- Carries the glass code disc of an encoder on the rear end of a motor shaft. No adjustment of the disc's height is wanted.
- Datum: the shaft shoulder on which it stops, distances rearward.
- Shaft stub: 3.99 mm across, 7 mm long, with a flat 0.4 deep centred at 4.4, facing sideways to open space.
- Disc: 22 mm outside, 7 mm bore, 1 mm thick; front face at 6.5. It is centred by camera within 0.003 mm, then bonded.
- Fixed parts around it: a plate with an 11 mm hole from 1.9 to 3.3. On one side a lamp tube, 5.7 mm from the axis, ends at 5.3; the lamp in it is 6.6 mm from the axis and ends at 5.9.
- Speed 5000 rpm, with quick reversals.
- 30,000 a year.

The disc's height and squareness come straight from this piece, so the disc seat and the 4.0 mm reamed bore are turned in one chucking. 6061 is light and cuts cleanly.

The seat lies 6.5 mm from the end that stops on the shoulder. The barrel is 10 mm across: it turns with 0.5 mm of room in the plate's hole and leaves 3 mm of wall for an M2 set screw, at 4.4 mm, over the shaft's flat. The screw pushes the hub up to 0.005 mm off centre. That does no harm, because the disc is centred afterwards.

For this the spigot is 6.8 mm in the disc's 7 mm bore, which leaves 0.1 mm all round. The disc is glued to a flange 13 mm across and 0.8 mm thick. The flange begins at 5.7 mm, 0.4 mm above the lamp's tube, and its 6.5 mm radius keeps it inside the lamp.

The part in CadQuery (millimetres):

```python
"""Encoder hub.

z = 0 is the end that stops on the shaft's shoulder; z points rearward.
The ..._AT values are distances rearward from the motor's mounting face, which lies 63.5 in front of that shoulder.
"""

import cadquery as cq

EDGE = 0.3
M2 = (2, 0.4)  # diameter, pitch
STUB_D = 4
STUB_AT = 63.5  # the encoder's hub stops on this shoulder
HUB_AT = STUB_AT
HUB_D = 10
HUB_FLANGE = (13, 0.8)
SET_SCREW_AT = 67.9
DISC = (22, 7, 1)  # outside, bore, thickness
DISC_AT = 70
DISC_PLAY = 0.2  # room to centre its tracks on the turning shaft


def half_section(points):
    """The half section (radius, z) of a round piece."""
    return cq.Workplane("XZ").polyline(points).close()


HUB_SEAT = DISC_AT - HUB_AT
HUB_L = HUB_SEAT + DISC[2]
HUB_OUTSIDE = [(HUB_D / 2 - EDGE, 0), (HUB_D / 2, EDGE), (HUB_D / 2, HUB_SEAT - HUB_FLANGE[1]), (HUB_FLANGE[0] / 2, HUB_SEAT - HUB_FLANGE[1]), (HUB_FLANGE[0] / 2, HUB_SEAT),
               ((DISC[1] - DISC_PLAY) / 2, HUB_SEAT), ((DISC[1] - DISC_PLAY) / 2, HUB_L - EDGE), ((DISC[1] - DISC_PLAY) / 2 - EDGE, HUB_L)]

hub = half_section(HUB_OUTSIDE + [(STUB_D / 2, HUB_L), (STUB_D / 2, EDGE), (STUB_D / 2 + EDGE, 0)]).revolve(360, (0, 0, 0), (0, 1, 0))
set_screw = cq.Workplane("YZ").center(0, SET_SCREW_AT - HUB_AT).circle(M2[0] / 2).extrude(HUB_D / 2)

result = hub.cut(set_screw)
```
